A copper jaw grips a meter blade between two leaves, but copper loses its spring when warm. A separate part must supply the force.

Heights are from the jaw's inner floor.
- The jaw's walls are 14.8 mm apart inside; both ends are open. It is 19 long.
- The leaves hang between the walls from 31.5 down to 17.5. Their outer faces are 4.8 apart, their inner faces 1.8.
- A 2.4 blade spreads them, and must touch only copper.
- Hold the blade with 20 N at a greased friction of 0.2. Over two faces that takes 50 N on each leaf; count on nothing from the copper.
- An M5 screw comes up through the floor. On it, above this part, go a foot 10 wide and 2.5 thick and then an oblong nut, 10 x 14 x 5 high, its 14 along the jaw. This part must keep the nut from turning.
- Six to a socket, 120,000 a year.

Fifty newtons a side has to come from inside a jaw only 14.8 wide. A U of C45 strip fits: it is stamped and formed soft, then hardened and tempered.

The arms lean in 10° and meet the leaves 24.8 up, about halfway along them. Below that point they spread apart, so the blade's tip never reaches them. The U is 14.4 across its bends, 0.2 clear of each wall.

Each arm is 22.9 long, 16 wide and 0.8 thick, which by itself makes about 35 N/mm (3EI/L³). The bend below it gives too: its 2.8 of strip, at a lever of about 24, adds two fifths to the travel and leaves about 25 N/mm. So 50 N takes 2.0 of travel. The blade gives only 0.3 a side; the other 1.7 must be formed in as preload. The shape shown is the spring resting on leaves 1.8 apart.

Bending is greatest where the bend meets the floor: 50 x 24.4 / 1.71 = 710 MPa, which the tight curve raises by a fifth on its inside, to about 860. That is too much for soft steel, hence the hardening.

The arms stand 0.3 from the nut's upper edges and stop it turning. The grip is to be tested.

The part in FreeCAD (millimetres):

```python
"""Jaw spring."""

import FreeCAD as App
import Part
from FreeCAD import Vector
from math import cos, radians, sin

M5_CLEAR = 5.5
JAW_T = 1.5
JAW_GAP = 1.8
SPRING_W, SPRING_T, SPRING_FLAT, SPRING_BEND, SPRING_LEAN = 16, 0.8, 5.2, 1.2, 10
SPRING_ARM = (SPRING_FLAT + SPRING_BEND * cos(radians(SPRING_LEAN)) - JAW_GAP / 2 - JAW_T) / sin(radians(SPRING_LEAN))


def on_bend(radius, angle):
    """A point of the right bend, at an angle from the X axis."""
    a = radians(angle)
    return Vector(SPRING_FLAT + radius * cos(a), -SPRING_W / 2, SPRING_T + SPRING_BEND + radius * sin(a))


inner, outer = SPRING_BEND, SPRING_BEND + SPRING_T
middle = (SPRING_LEAN - 90) / 2
arm = Vector(-sin(radians(SPRING_LEAN)), 0, cos(radians(SPRING_LEAN))) * SPRING_ARM

# The right half of the section, its underside on the X axis
bottom = Vector(0, -SPRING_W / 2, 0)
top = Vector(0, -SPRING_W / 2, SPRING_T)
outer_start, outer_end = on_bend(outer, -90), on_bend(outer, SPRING_LEAN)
inner_start, inner_end = on_bend(inner, -90), on_bend(inner, SPRING_LEAN)
section = Part.Wire([
    Part.LineSegment(bottom, outer_start).toShape(),
    Part.Arc(outer_start, on_bend(outer, middle), outer_end).toShape(),
    Part.LineSegment(outer_end, outer_end + arm).toShape(),
    Part.LineSegment(outer_end + arm, inner_end + arm).toShape(),
    Part.LineSegment(inner_end + arm, inner_end).toShape(),
    Part.Arc(inner_end, on_bend(inner, middle), inner_start).toShape(),
    Part.LineSegment(inner_start, top).toShape(),
    Part.LineSegment(top, bottom).toShape(),
])

half = Part.Face(section).extrude(Vector(0, SPRING_W, 0))
spring = half.fuse(half.mirror(Vector(0, 0, 0), Vector(1, 0, 0))).removeSplitter()
spring = spring.cut(Part.makeCylinder(M5_CLEAR / 2, SPRING_T))

result = spring
Part.show(result)
```
